- Corrects the unbalance of an alternator rotor. Two sit at each end, 30° apart and 120 mm from the shaft's axis.
- Together, the two at one end must give about 9,000 g mm, their 12 g screws included. The final trim is done on the balancing machine.
- Seats: flat faces that reach 135 mm from the axis, on an aluminium fan in front and a steel disc behind. Both have M8 threads right through 12 mm of metal. Behind the fan's threads lies its air passage.
- Screws: M8 x 20, hexagon head 13 mm across flats.
- Speed: up to 2,250 rpm.
- 4 per machine, 2,000 a year.

The moment sets the mass. Two pieces 30° apart add up to 1.93 times one, so each needs 9,000 / (1.93 x 120) = 39 g, of which the screw brings 12 g.

A slice of 25 mm bright bar, 8 mm thick, with a 9 mm hole gives π/4 x (25² − 9²) x 8 x 0.00785 = 27 g. S235 is enough: at 2,250 rpm the piece pulls with only 0.027 kg x 0.12 m x 236² = 180 N. Sawing, drilling, deburring and blackening are all the work there is.

The 8 mm also suits the screw. It leaves 12 mm, which fills the thread and ends flush, so nothing stands into the fan's air passage. The round shape needs no aligning, and its outer edge, 132.5 mm from the axis, stays on the seat.

The model, in build123d:

```python
"""Balance weight."""

from build123d import *

CLEAR = {3: 3.2, 3.5: 3.7, 5: 5.5, 6: 6.6, 8: 9, 10: 11, 12: 13.5, 20: 21}  # ISO 273 clearance holes
BALANCE_SCREW_M = 8
WEIGHT_D = 25
WEIGHT_T = 8


def annulus(outer_r, inner_r, z=0):
    with BuildSketch(Plane.XY.offset(z)) as s:
        Circle(outer_r)
        Circle(inner_r, mode=Mode.SUBTRACT)
    return s.sketch


bore = CLEAR[BALANCE_SCREW_M]
d = WEIGHT_D
t = WEIGHT_T

with BuildPart() as p:
    extrude(annulus(d / 2, bore / 2), t)

result = p.part
```
